- A small housing on the outside of a machine's front wall. It holds the socket where a sensor cable from above plugs in.
- Datum: a point on the wall's outer face; y sideways, z up.
- Wall: 2 mm sheet with two Ø3.4 holes at (−13, −26) and (13, 10). 2.9 × 9.5 tapping screws come through them from inside.
- Cable way: a Ø14 hole at (0, −8), whose grommet has a Ø17 rim.
- Socket: M8 sensor type, faces up. Its Ø10 body reaches 12 mm down, and its nut is 13 mm across flats.
- Loads: plugging by hand, and a knock now and then. Children are near, so no sharp edges.
- Wiped clean, indoors. 20 a year.

The box is a shell that is open toward the wall, so the socket can be wired before it is screwed on. At 20 a year a mould makes no sense. Nylon powder printing gives 2 mm walls and inner posts in one piece, and PA12 takes thread-forming screws.

The socket's axis is 8 mm off the wall. Its nut measures 15 mm over the corners and clears the wall by 0.5 mm. That leads to a depth of 22 mm, with 44 mm of width and 68 mm of height.

Two Ø8 posts run from the front wall to the sheet, with 2.3 mm holes, 10 mm deep, for the screws. Each stands 22 mm from the cable hole, clear of the grommet's rim, and the upper one ends 8 mm below the socket's body. The outer edges have a 4 mm radius. A hollow with square edges would leave only 1.2 mm of wall along the rounded edges and 0.5 mm at the four front corners: too thin for a knock, and a broken corner is sharp. So the hollow has a 2.5 mm radius on its front edges and on the four edges that run to the sheet, which keeps the wall at 2 mm or more all round. A 2 mm radius would be enough for the wall, but it would end exactly at the lower post's side and touch it at a single point, which can upset the solid model; at 2.5 mm the two run into each other.

The part in CadQuery (millimetres):

```python
"""Socket box."""

import cadquery as cq

SOCKET_SIZE = (22, 44, 68)
SOCKET_X = -8

SOCKET_SCREW_Z = (-26, 10)

deep, wide, high = SOCKET_SIZE
screws = [(13 * k, z) for k, z in zip((-1, 1), SOCKET_SCREW_Z)]

box = (
    cq.Workplane("XY")
    .box(deep, wide, high)
    .translate((-deep / 2, 0, 0))
    .edges("<X or |X")
    .fillet(4)
)
# rounded too, so that the wall stays at least 2 thick at the corners
hollow = (
    cq.Workplane("XY")
    .box(deep - 2, wide - 4, high - 4)
    .translate((1 - deep / 2, 0, 0))
    .edges("<X or |X")
    .fillet(2.5)
)
posts = cq.Workplane("YZ").pushPoints(screws).circle(4).extrude(-(deep - 1))
pilots = cq.Workplane("YZ").pushPoints(screws).circle(1.15).extrude(-10)
# for an M8 sensor socket
socket = cq.Workplane("XY", origin=(SOCKET_X, 0, high / 2)).circle(5.1).extrude(3, both=True)

result = box.cut(hollow).union(posts).cut(pilots).cut(socket)
```
